An air tank hangs inside each leg of an air-sprung machine stand, and this part is the tank's mouth and its only support. On the tank's axis, the plate on top of the leg has a recess 151 mm across and 10 mm deep, with a 136 mm hole below it; the tank's body, a tube 129 mm outside with a 2 mm wall, is welded on underneath, and a flat lid lies on the plate, sealed by an O-ring of 110 x 4 mm. A 2.5 mm throttle hole in the lid, 45 mm off the axis, must open into the tank, which is rated for 6 bar and may collect condensate; 150 a year are needed.

The flange has to carry the tank, seal it to the lid and leave the throttle open. It is a ring 150 mm across and 10 mm thick: it drops into the recess with 0.5 mm to spare all round, rests on a ledge 7.5 mm wide and ends level with the plate, so the lid lies on both.

At 6 bar the air pushes the tank down with 0.6 x π/4 x 118² = 6.6 kN. Sheared through 10 mm at the ledge's 136 mm edge, that makes about 1.5 MPa.

The O-ring sits in a step 118 mm across and 3 mm deep. The lid squeezes its 4 mm cord by a quarter, and the air presses it outward against the step's wall, so the step needs no inner wall. The 100 mm bore clears the throttle hole by nearly 4 mm.

I turn it from a slice of hollow bar. Stainless 304 welds to the tube and doesn't rust where condensate stands; it is passivated after welding.

CAD program (OpenSCAD, mm):

```openscad
// Tank flange. Hangs in the plate on top of the leg, under the tank's lid.

$fn = 192;

FLANGE_D = 150;
FLANGE_T = 10;
FLANGE_BORE = 100;
SEAL_BORE = 110;
SEAL_CORD = 4;
SEAL_SEAT_DEEP = 3;
SEAL_SEAT_D = SEAL_BORE + 2 * SEAL_CORD;
eps = 0.01;

module flange() {
    difference() {
        translate([0, 0, -FLANGE_T])
            cylinder(d = FLANGE_D, h = FLANGE_T);
        translate([0, 0, -FLANGE_T - eps])
            cylinder(d = FLANGE_BORE, h = FLANGE_T + 2 * eps);
        translate([0, 0, -SEAL_SEAT_DEEP])
            cylinder(d = SEAL_SEAT_D, h = SEAL_SEAT_DEEP + eps);
    }
}

flange();
```
